- A resin-cast current transformer has a straight copper conductor through its cores. At each end, this piece leads the current down to a flat joint under the resin.
- 1,250 A continuously, 31.5 kA for 4 s.
- Datum: the middle of the joint face, which looks down. A copper bar 80 mm wide is bolted there with two M12 bolts, 20 mm to each side, from below.
- The conductor is 32 mm round. Its axis lies 110 mm above the datum, square to the line of the bolts, and it ends 15 mm beyond the datum.
- The resin begins 5 mm above the joint face. At the conductor's height it reaches 74 mm to each side and 34 mm outward.
- Inward, the secondary winding begins 33 mm from the datum. The resin between must insulate 12 kV.
- The resin grips the piece for life, so sharp corners are unwelcome.
- Two on each of three transformers: 12,000 a year.

At 12,000 a year a forging die pays, and it gives the rounded shape that suits the resin. The terminal is forged in copper and parted in its middle plane, with 3° of draft and 3 mm radii round its two flat sides. Only the sole, its threads and the conductor's hole are milled.

- **Sole:** 70 mm wide, so that 9 mm of copper stand outside each M12 thread. The neck is only 46 mm wide; carried straight down, it would be cut open by threads 20 mm off centre. The threads are 23 mm deep.
- **Neck:** about 45 x 30 mm, or 0.9 A/mm².
- **Eye:** the 32.1 mm hole leaves a narrow gap that braze can fill. Its 30 mm length gives π x 32 x 30 = 3,000 mm² of joint.
- **Thickness:** 30 mm leaves 18 mm of resin to the winding and, at the eye, about 19 mm to the outside.
- **Surface:** 8 µm of silver keeps the bolted face conductive.

The part in CadQuery (millimetres):

```python
"""Transformer terminal."""

import cadquery as cq

CT_AXIS = 110
PRIMARY_D = 32
TERMINAL_T = 30
PITCH = {3: 0.5, 4: 0.7, 5: 0.8, 6: 1, 8: 1.25, 10: 1.5, 12: 1.75, 16: 2}
TAP_DRILL = {3: 2.5, 4: 3.3, 5: 4.2, 6: 5, 8: 6.8, 10: 8.5, 12: 10.2, 16: 14}


def blind_thread(d, depth, centres):
    """A tapped hole, and two pitches of its core hole beyond."""
    thread = cq.Workplane("XY").pushPoints(centres).circle(d / 2).extrude(depth)
    core = (
        cq.Workplane("XY")
        .pushPoints(centres)
        .circle(TAP_DRILL[d] / 2)
        .extrude(depth + 2 * PITCH[d])
    )
    return thread.union(core)


def terminal_forging():
    """Parted in its middle plane; what lies below z = 0 is milled off."""
    top = CT_AXIS + 26
    outline = (
        cq.Sketch()
        .polygon([
            (-35, -4), (35, -4), (35, 40), (23, 44), (23, top),
            (-23, top), (-23, 44), (-35, 40), (-35, -4),
        ])
        .vertices(">>Y[1] or >>Y[2]")
        .fillet(6)
        .reset()
        .vertices(">Y")
        .fillet(20)
        .reset()
    )
    half = (
        cq.Workplane("XZ")
        .placeSketch(outline)
        .extrude(TERMINAL_T / 2, taper=3)
        .faces("<Y")
        .edges()
        .fillet(3)
    )
    return half.mirror("XZ", union=True)


milled_off = cq.Workplane("XY", origin=(0, 0, -10)).box(80, 40, 10, centered=(True, True, False))
primary_bore = (
    cq.Workplane("XZ", origin=(0, 0, CT_AXIS))
    .circle((PRIMARY_D + 0.1) / 2)
    .extrude(TERMINAL_T, both=True)
)

result = (
    terminal_forging()
    .cut(milled_off)
    .cut(primary_bore)
    .cut(blind_thread(12, 23, [(-20, 0), (20, 0)]))
)
```
